At the end of a glass conveyor, a photoelectric switch looks up at the sheet from below. It sits in a 6 mm tab, 40 mm wide, which needs a support from the frame. The datum is the middle of an 80 mm wide cross tube's top face. The tab's top is 260 mm above it, and its welded edge is 20 mm beyond the middle. On the other side, a conveyor wheel's rim comes to 10 mm before the middle. Someone at the nearby pump may lean on the support with 200 N. The yearly run is 60.

A flat bar on end fills the narrow place between wheel and tab. It is 40 x 10 mm, as wide as the tab, and 260 mm long, so its top is flush with the tab's.

Set with its broad face toward the tab, it stands from 10 to 20 mm beyond the tube's middle. That leaves at least 20 mm to the wheel's rim and puts the whole foot on the tube's flat top for welding.

A push of 200 N at the top bends it across its thin side: 52 N m on 667 mm³ is 78 MPa, which S235 bears. It is sawn, with no holes, and the end edges are broken by 0.3 mm.

The model, in FreeCAD:

```python
"""Switch post. It stands on z = 0, the tube's top; the origin is the middle of its foot, 15 mm beyond the tube's middle, and y points to the tab."""

import FreeCAD as App
import Part
from FreeCAD import Vector

EDGE_BREAK = 0.3  # on the cut edges that a hand meets; sawn and folded pieces are deburred by hand
SWITCH_POST = (40, 10, 260)


def flat_bar(w, h, length):
    bar = Part.makeBox(w, h, length, Vector(-w / 2, -h / 2, 0))
    end_edges = [e for e in bar.Edges if abs(e.CenterOfMass.z - length / 2) > length / 4]
    return bar.makeChamfer(EDGE_BREAK, end_edges)


result = flat_bar(*SWITCH_POST)
Part.show(result)
```
